- Purpose: hang a spray stalk under a drone's motor housing.
- Datum: the point where the motor's axis meets the speed controller's flat underside; x outward along the arm.
- Controller: two M5 threads at x = ±30, 11 mm deep. At x = 6.5 a round plug, 11 mm across, stands 10 mm out of that face and must stay free.
- Stalk: a tube 25 mm across, reduced to 24.9 mm at its top, on the motor's axis. Its end lies 14 mm below the face, and an M6 bolt crosses it 24 mm below. A 3 mm lead enters its open top.
- Stalk mass 0.55 kg; at 2.2 g it pulls 12 N. It must not rock in the downwash.
- The screws must be reachable with a straight key from below.
- Sprayed with chemicals all day. 600 a year.

The load is small; holding the tube straight is what matters. A closed rectangular section does that with almost no machining. I saw it from 50 x 30 x 2.5 mm 6063-T6 and lay it along the arm.

Inside it is nominally 25 mm wide, so its side walls guide the tube's 24.9 mm top. The bottom wall has a 25.1 mm bore, 50 mm below the face. The M6 bolt passes both walls and the tube at 24 mm, so the tube is held at two heights. The bore leaves it 0.2 mm of play, so the bolt must be tight: it draws the walls on to the tube, and their grip stops it rocking.

Plain walls would leave the tube 0.1 mm, which is less than an extruded section's tolerance. With the inside a few tenths under size, the tube wouldn't go in. So the bore runs on up between the side walls to 13 mm below the face, 1 mm past the tube's end. It skims a tight section to 25.1 mm, and takes only 0.05 mm off each wall of a nominal one.

Both ends are mitred at 38°. The top is 124 mm long and the bottom only 46 mm. At x = ±30 nothing lies under the screw heads, and a straight key goes up past the bottom wall.

A 15 mm hole in the top wall clears the plug, and the lead drops from it into the tube. All holes are drilled in jigs or milled, and the bracket is tumbled and anodised.

CAD program (CadQuery, mm):

```python
"""Stalk bracket. The origin lies on the motor's axis, 50 mm above the brief's datum; z points up."""

import math
import cadquery as cq

SIDES = (-1, 1)
CLEAR = {3: 3.4, 4: 4.5, 5: 5.5, 6: 6.6, 8: 9}


def tan(a):
    return math.tan(math.radians(a))


SINK_BOTTOM = -50
BRACKET_SCREW_X = 30
NOZZLE_WELL = (15, 6)
STALK_LEAD = (6.5, 3)  # the lead passes beside the M6 bolt: how far out, across
BRACKET_H, BRACKET_W, BRACKET_WALL, BRACKET_TOP, BRACKET_MITRE = 50, 30, 2.5, 62, 38
BRACKET_BOTTOM = SINK_BOTTOM - BRACKET_H
ROD_D = 25
ROD_BOLT_Z = -74
ROD_BORE_TOP = SINK_BOTTOM - 13  # the bore runs on between the side walls, past the tube's end, so that a tight section takes the tube

foot = BRACKET_TOP - BRACKET_H * tan(BRACKET_MITRE)
bracket = (
    cq.Workplane("XZ")
    .polyline([(foot, BRACKET_BOTTOM), (BRACKET_TOP, SINK_BOTTOM), (-BRACKET_TOP, SINK_BOTTOM), (-foot, BRACKET_BOTTOM)])
    .close()
    .extrude(BRACKET_W / 2, both=True)
)
inner = BRACKET_W / 2 - BRACKET_WALL
bracket = bracket.cut(
    cq.Workplane("XY", origin=(0, 0, BRACKET_BOTTOM + BRACKET_WALL))
    .rect(2 * BRACKET_TOP, 2 * inner)
    .extrude(BRACKET_H - 2 * BRACKET_WALL)
)

top = cq.Workplane("XY", origin=(0, 0, SINK_BOTTOM))
screws = top.pushPoints([(s * BRACKET_SCREW_X, 0) for s in SIDES]).circle(CLEAR[5] / 2).extrude(-BRACKET_WALL)
lead = top.center(STALK_LEAD[0], 0).circle(NOZZLE_WELL[0] / 2).extrude(-BRACKET_WALL)
rod = (
    cq.Workplane("XY", origin=(0, 0, BRACKET_BOTTOM))
    .circle((ROD_D + 0.1) / 2)
    .extrude(ROD_BORE_TOP - BRACKET_BOTTOM)
)
bolt = cq.Workplane("XZ", origin=(0, 0, ROD_BOLT_Z)).circle(6.2 / 2).extrude(BRACKET_W / 2, both=True)

result = bracket.cut(screws).cut(lead).cut(rod).cut(bolt)
```
